The phenolic ball knob of a valve lever needs a strong thread inside it, since it is pulled with 33 N, pushed sideways with about 110 N and screwed tight on a steel rod. The rod has an M8 end, 15 mm long with its undercut, above a 9.9 mm shoulder, which must seat on this part's foot; the ball, 30 mm across and pressed round the part, is cut flat at that foot, 13 mm below its centre. No moulding compound may reach the thread from inside, and 6,000 are used each year in wet surroundings.

Brass cuts quickly and resists the wet, so the part is turned, drilled, tapped and knurled from bar in one holding.

The thread is 17 mm deep, 2 mm more than the rod's end needs, so the shoulder seats before the rod runs out of thread. The 6.8 mm tapping hole goes on to 19 mm. With a length of 22 mm, that leaves a closed end 3 mm thick, and still 1 mm at the tip of the drill's point, which keeps the compound out.

The outside is 12 mm across: a 2 mm wall round the thread (1.25 mm at the groove), and still 1.5 mm of phenolic at the ball's flat foot. A groove 2 mm wide and 10.5 mm across, starting 9 mm up, fills with phenolic and takes the pull. It sits near the ball's middle, where the phenolic round it is thickest. The knurl takes the twist.

The part in CadQuery (millimetres):

```python
"""Knob insert."""

import cadquery as cq

THREAD_D = 8
INSERT_D, INSERT_LENGTH, INSERT_THREAD, INSERT_HOLE, INSERT_HOLE_DEPTH = 12, 22, 17, 6.8, 19
ANCHOR_D, ANCHOR_WIDTH, ANCHOR_AT = 10.5, 2, 9


def insert_body():
    """The insert's outside: its groove takes the pull, and its knurl, drawn here as a plain cylinder, the twist."""
    groove = (
        cq.Workplane("XY")
        .workplane(offset=ANCHOR_AT)
        .circle(INSERT_D)
        .circle(ANCHOR_D / 2)
        .extrude(ANCHOR_WIDTH)
    )
    return cq.Workplane("XY").circle(INSERT_D / 2).extrude(INSERT_LENGTH).cut(groove)


result = (
    insert_body()
    .cut(cq.Workplane("XY").circle(THREAD_D / 2).extrude(INSERT_THREAD))
    .cut(cq.Workplane("XY").circle(INSERT_HOLE / 2).extrude(INSERT_HOLE_DEPTH))
)
```
